A switchboard unit 4,950 mm long, 775 mm deep and about 1,600 kg in mass needs a front base member that holds its sheet floors 76 mm above the room's floor; 40 are needed a year. Measured from the left end and the front face, M8 × 16 bolts come down through the 1.9 mm floors at 100, 1,750, 1,950, 3,950, 4,150 and 4,850 mm, 18 mm back, and M12 × 30 screws go into flush floor sockets at 200, 1,650, 2,050, 3,850, 4,250 and 4,750 mm, 15 mm back, where a spanner must reach them from the front with the unit in place. Cross members 76 mm high are welded to its back, 38 mm behind the front face, at both ends and at 1,850 and 4,050 mm.

The member rests on the floor along its whole length, so it needs access and threads more than bending strength. A stock steel channel, 76.2 × 38.1 mm with 7.94 mm walls, gives both after sawing and drilling.

Its open side faces forward. An M12 × 30 screw with its head is about 38 mm tall and goes in easily between flanges 60 mm apart. A closed box section would hide it. The lower holes are 16 mm, which leaves 2 mm each way for sockets that are slightly out of place. An M12 head is only 18 mm across flats and hardly covers such a hole, so each screw needs a washer 24 mm wide and 2.5 mm thick under its head; it still reaches 19 mm into its socket.

The upper flange is tapped M8. Its 7.94 mm holds six threads, so nobody has to hold nuts under a loaded floor. The bolts pass right through it with about 6 mm to spare.

The flat back of the web takes the welded cross members. The channel is powder coated with the finished base.

The model, in CadQuery:

```python
"""Middle front channel."""

import cadquery as cq

BASE = 76.2
BASE_FLANGE, BASE_WALL = 38.1, 7.94
FRONT = 25  # from the doors' faces back to the channel's front; BASE_BOLT_Y counts from the doors' faces too
WIDTH = dict(enumerate((700, 400, 600, 300, 550, 400, 500, 300, 600, 400, 300, 300, 300, 600, 400, 300), 1))  # by column
SECTIONS = {"Incomer": (1,), "Feeder": (2, 3, 4, 5), "Drive": (6, 7, 8, 9, 10), "Starter": (11, 12, 13), "Low": (14, 15, 16)}
LENGTH = {name: sum(WIDTH[c] for c in columns) for name, columns in SECTIONS.items()}
UNITS = {"Incomer": ("Incomer",), "Middle": ("Feeder", "Drive", "Starter"), "Low": ("Low",)}  # each stands on one base, and is wired, tested and shipped whole
BASE_BOLT, BASE_BOLT_X, BASE_BOLT_Y = 8, 100, 43
ANCHOR_X, ANCHOR_Y, ANCHOR_HOLE = 200, 23, 16  # for M12x30 screws into flush floor sockets; a spanner reaches them from the channel's open side


def level(z):
    return cq.Workplane("XY", origin=(0, 0, z))


def channel(length):
    """Along x, open toward -y, the back of its web on y = 0."""
    return (
        cq.Workplane("YZ")
        .polyline([
            (0, 0),
            (0, BASE),
            (-BASE_FLANGE, BASE),
            (-BASE_FLANGE, BASE - BASE_WALL),
            (-BASE_WALL, BASE - BASE_WALL),
            (-BASE_WALL, BASE_WALL),
            (-BASE_FLANGE, BASE_WALL),
            (-BASE_FLANGE, 0),
        ])
        .close()
        .extrude(length)
    )


def along_base(unit, inset, rear=False):
    """So far inside both ends of each of a unit's sections, from its left end, or on a rear channel from its right."""
    places, x0 = [], 0
    for section in UNITS[unit][::-1 if rear else 1]:
        x1 = x0 + LENGTH[section]
        places += [x0 + inset, x1 - inset]
        x0 = x1
    return places


unit = "Middle"
rear = False

length, y = along_base(unit, 0)[-1], BASE_BOLT_Y - FRONT - BASE_FLANGE
bolts = (
    level(BASE)
    .pushPoints([(x, y) for x in along_base(unit, BASE_BOLT_X, rear)])
    .circle(BASE_BOLT / 2)
    .extrude(-BASE_WALL)
)  # tapped M8
anchors = (
    level(0)
    .pushPoints([(x, -ANCHOR_Y) for x in along_base(unit, ANCHOR_X, rear)])
    .circle(ANCHOR_HOLE / 2)
    .extrude(BASE_WALL)
)

result = channel(length).cut(bolts).cut(anchors)
```
